- Fixes a safety fence's post to a concrete floor.
- The post is an 80 mm square steel tube with a 3 mm wall. It stands on the foot's centre, which is the datum, and is welded all round.
- A person may push the fence with 500 N at 1.6 m height, from either side: 800 N m at the floor.
- Anchors are M12. They are tightened with a socket after the post stands, and need some sideways play to line the posts up.
- People walk past and fitters carry the posts, so no sharp edges.
- Indoors. 1,600 a year.

The push tips the post over one edge of its foot, so the foot's width decides the anchor force and its thickness the stress.

A 180 mm square has its anchors at ±68 mm. Tipping over the far edge, two anchors pull with 800 / 0.158 = 5.1 kN, 2.5 kN each. On the pressed side the edge stands 50 mm out from the post. That bends the plate with 253 N m across 180 mm: 132 MPa at 8 mm thickness. At 6 mm it would be 234 MPa, right at S235's yield.

The holes' centres lie 28 mm from the post's faces, enough for a socket. They are 14 mm across, which gives the M12 anchors 2 mm of play.

Outline and holes are laser cut, with 5 mm corners. The feet are small enough to tumble, which takes the sharpness off all edges at once before welding and painting.

The part in build123d (millimetres):

```python
"""Light post foot."""

import math
from typing import NamedTuple
from build123d import *

BREAK = 0.4  # chamfer on the cut edges that a hand meets
WAYS = {"+X": Vector(1, 0, 0), "-X": Vector(-1, 0, 0), "+Y": Vector(0, 1, 0), "-Y": Vector(0, -1, 0), "+Z": Vector(0, 0, 1), "-Z": Vector(0, 0, -1)}


def point(way, level, u=0, v=0):
    return Vector({"X": (level, u, v), "Y": (u, level, v), "Z": (u, v, level)}[way[1]])


def on(way, level, u=0, v=0, turn=0):
    """A place on a face: z looks that way, and x lies at the angle turn from u toward v."""
    return Plane(point(way, level, u, v), point(way, 0, *polar(1, turn)), WAYS[way]).location


def face_plane(way, level):
    plane = {"X": Plane.YZ, "Y": Plane.XZ, "Z": Plane.XY}[way[1]]
    return Plane(point(way, level), plane.x_dir, plane.z_dir)


def polar(radius, angle, centre=(0, 0)):
    return centre[0] + radius * math.cos(math.radians(angle)), centre[1] + radius * math.sin(math.radians(angle))


def bearing_to(a, b):
    return math.degrees(math.atan2(b[1] - a[1], b[0] - a[0]))


def grid(us, vs):
    return [(u, v) for u in us for v in vs]


def disc(d, centre=(0, 0)):
    return [(*centre, d / 2)]


def oblong(u0, u1, v0, v1, r):
    return [(u0 + r, v0 + r, r), (u1 - r, v0 + r, r), (u1 - r, v1 - r, r), (u0 + r, v1 - r, r)]


def grown(shape, by):
    return [(u, v, r + by) for u, v, r in shape]


def outline(shape):
    """The taut outline round discs (u, v, radius), listed counter-clockwise."""
    with BuildSketch(mode=Mode.PRIVATE) as sketch:
        if len(shape) == 1:
            with Locations(shape[0][:2]):
                Circle(shape[0][2])
        else:
            pairs = list(zip(shape, shape[1:] + shape[:1]))
            normals = [bearing_to(a, b) - math.degrees(math.acos((a[2] - b[2]) / math.dist(a[:2], b[:2]))) for a, b in pairs]
            with BuildLine():
                for (a, b), before, after in zip(pairs, normals[-1:] + normals, normals):
                    CenterArc(a[:2], a[2], before, (after - before) % 360)
                    Line(polar(a[2], after, a), polar(b[2], after, b))
            make_face()
    return sketch.sketch


def pad(way, level, shape, height, taper=0, mode=Mode.ADD):
    """Extrudes the outline from level along way, with draft if taper is given."""
    foot = face_plane(way, level) * outline(shape)
    less = height * math.tan(math.radians(taper))
    if not taper:
        extrude(foot, height, WAYS[way], mode=mode)
    elif len(shape) == 1:
        with Locations(on(way, level, *shape[0][:2])):
            Cone(shape[0][2], shape[0][2] - less, height, align=(Align.CENTER, Align.CENTER, Align.MIN), mode=mode)
    else:
        loft([foot, Pos(WAYS[way] * height) * (face_plane(way, level) * outline(grown(shape, -less)))], ruled=True, mode=mode)


def spun(points):
    """The solid of a profile (radius, z) about z."""
    with BuildPart(mode=Mode.PRIVATE) as part:
        with BuildSketch(Plane.XZ):
            with BuildLine():
                Polyline(*points, close=True)
            make_face()
        revolve(axis=Axis.Z)
    return part.part


def drill(*groups, frames=(Pos(),)):
    for g in groups:
        r = (g.d - g.pitch) / 2 if g.thread else g.d / 2
        thread = [(g.d / 2, -g.thread), (r, -g.thread)] if g.thread else []
        hole = spun([(0, 0), (g.d / 2, 0), *thread, (r, -g.depth), (0, -g.depth - r / math.tan(math.radians(g.tip / 2)))])
        with Locations(*[frame * on(g.way, g.level, *s) for frame in frames for s in g.spots]):
            add(hole, mode=Mode.SUBTRACT)


class Plate(NamedTuple):
    """A laser-cut plate that stands on level along way. lobes: what stands out from its rim."""
    way: str
    level: float
    thick: float
    rim: list
    holes: list = []
    lobes: list = []


def bores(d, spots):
    return [disc(d, s) for s in spots]


def plate(p, *holes, deburred=False):
    with BuildPart() as part:
        for shape in (p.rim, *p.lobes):
            pad(p.way, p.level, shape, p.thick)
        for hole in p.holes:
            pad(p.way, p.level, hole, p.thick, mode=Mode.SUBTRACT)
        if deburred:
            chamfer(part.faces().filter_by(face_plane(p.way, p.level)).edges(), BREAK)
        drill(*holes)
    return part.part


POST_FOOT_THICK = 8
LIGHT_FOOT = Plate("+Z", 0, POST_FOOT_THICK, oblong(-90, 90, -90, 90, 5), bores(14, grid((-68, 68), (-68, 68))))

result = plate(LIGHT_FOOT)
```
